The front of a press's control panel needs a printed skin that labels its keys and lamps and closes the gaps between the keys. The metal sheet under it is 107 x 88 mm with 10 mm corners; its centre is the datum. Through it show a 37.6 x 19 mm display at (0, 16), four 13 mm square keys with 4 mm corners, in one 59 x 14 mm slot, at x ±7.5 and ±22.5, y -9, standing 1.5 mm above the sheet, and 3 mm lamps at (-26, 24), (26, 24), (26, 16) and (26, 8). Fingers touch it all day, in a warm room with lint. One goes on each press, 300 a year.

I cut it from 0.5 mm polyester sheet, which takes print, resists wear and skin oils, and can be glued flat to the metal. At that thickness the keys still stand 1 mm proud, so a finger finds them.

The outline is 99 x 80 mm with 6 mm corners, leaving a 4 mm border of metal all round. The skin then needs no exact fit at the sheet's edge.

Each key has its own opening, 0.4 mm larger on every side, so a slightly misplaced skin doesn't bind it. That leaves 1.2 mm strips between keys, which bridge the sheet's slot and are held only at their ends. The lamp holes are 3.6 mm. The display's window is 44 x 23 mm, clear of the digits on all sides, and still leaves 2 mm of skin beside the nearest lamps.

The model, in CadQuery:

```python
"""Keypad overlay."""

import cadquery as cq

PANEL = (99, 80)
PANEL_R = 6
OVERLAY_T = 0.5
DISPLAY_Y = 16
DISPLAY_WINDOW = (44, 23)
LAMPS, LAMP_HOLE = [(-26, 24), (26, 24), (26, 16), (26, 8)], 3.6
KEY, KEY_R, KEY_PITCH, KEY_Y = 13, 4, 15, -9
KEYS = [((i - 1.5) * KEY_PITCH, KEY_Y) for i in range(4)]


def rounded_prism(width, height, radius):
    return cq.Workplane("XY").rect(width, height).extrude(OVERLAY_T).edges("|Z").fillet(radius)


window = rounded_prism(*DISPLAY_WINDOW, 2).translate((0, DISPLAY_Y, 0))
key_opening = rounded_prism(KEY + 0.8, KEY + 0.8, KEY_R + 0.4)

result = rounded_prism(*PANEL, PANEL_R).cut(window)
for x, y in KEYS:
    result = result.cut(key_opening.translate((x, y, 0)))

lamp_holes = cq.Workplane("XY").pushPoints(LAMPS).circle(LAMP_HOLE / 2).extrude(OVERLAY_T)
result = result.cut(lamp_holes)
```
